This is the hot face that welds foil onto the well rims of a 96-well plate, at up to 200 °C and 260 N; it must be hot within 6 minutes and not stick to the foil. From the face's centre, x across and y lengthwise, the wells fill 72 × 108 mm, the foil is 78 mm wide, and suction cups hold the foil's ends from y = ±57 outward; from above come four M4 screws at (±16, ±45), which press it against insulating strips, and a thermal cut-out sits at the middle of the back on two M3 screws at y = ±12. It also houses two 120 W cartridge heaters, 8 × 75 mm, with a flange screw 11 mm from the axis and leads to the left, an M4 temperature sensor 7 mm long and an M4 earth screw; the yearly need is 300.

The face must cover every well. At 84 × 111 mm it reaches past the foil's edges by 3 mm and past the wells' ends by 1.5 mm, and stays 1.5 mm clear of the cups.

Aluminium spreads the heat well and is light: 84 × 111 × 14 mm is 0.35 kg before drilling, so 180 K takes 0.35 × 900 × 180 / 240 = 236 s, before losses.

The heaters lie at y = ±28, each in the middle of its half. Their bores are reamed, as a loose cartridge gives its heat off badly and overheats. They are 76 mm deep, 1 mm more than the heaters' length, and leave 2.5 mm of metal below and 3.5 mm above. The sensor enters from the right, away from the heaters' leads.

All threads are blind, so the sealing face stays whole. The block is milled in two set-ups, cross-drilled in a jig and given a non-stick PTFE coat on the sealing face. The heaters' bores, the threads and the earth screw's seat are masked and stay bare, as the coat would keep the heaters from going in and insulate the earth.

The model, in OpenSCAD:

```openscad
// Platen.

$fn = 96;

PITCH = [[3, 0.5], [4, 0.7]];
PLATEN_W = 84;
PLATEN_L = 111;
PLATEN_T = 14;
HEATER_D = 8;
HEATER_L = 75;
HEATER_Y = 28;
HEATER_Z = 6.5;
HEATER_EAR = 11;
PROBE_Y = -18;
INSULATOR_Y = [-45, 45];
PLATEN_SCREW_X = [-16, 16];
CUTOUT_HOLES = 24;
SIDES = [-1, 1];
eps = 0.01;

left = -PLATEN_W / 2;
right = PLATEN_W / 2;

// A rectangle with corners of radius r, extruded up from z = 0.
module slab(w, h, t, r) {
    linear_extrude(t)
        offset(r = r)
            square([w - 2 * r, h - 2 * r], center = true);
}

// A hole down from the origin.
module bore(d, depth) {
    translate([0, 0, -depth])
        cylinder(d = d, h = depth + eps);
}

// A blind thread, with the tap drill three pitches deeper.
module tap(m, depth) {
    pitch = lookup(m, PITCH);
    bore(m, depth);
    bore(m - pitch, depth + 3 * pitch);
}

// A blind reamed hole, drilled half a millimetre deeper.
module ream(d, depth) {
    bore(d, depth);
    bore(d - 0.2, depth + 0.5);
}

// Places a hole in the left side.
module on_left(y, z) {
    translate([left, y, z]) rotate([0, -90, 0]) children();
}

// Places a hole in the right side.
module on_right(y, z) {
    translate([right, y, z]) rotate([0, 90, 0]) children();
}

difference() {
    slab(PLATEN_W, PLATEN_L, PLATEN_T, 3);

    for (s = SIDES) {
        on_left(s * HEATER_Y, HEATER_Z) ream(HEATER_D, HEATER_L + 1);
        on_left(s * (HEATER_Y + HEATER_EAR), HEATER_Z) tap(3, 6);
    }

    on_right(PROBE_Y, PLATEN_T / 2) tap(4, 8);  // sensor
    on_left(0, PLATEN_T / 2) tap(4, 8);  // earth

    for (x = PLATEN_SCREW_X, y = INSULATOR_Y)
        translate([x, y, PLATEN_T]) tap(4, 8);

    for (s = SIDES)
        translate([0, s * CUTOUT_HOLES / 2, PLATEN_T]) tap(3, 7);
}
```
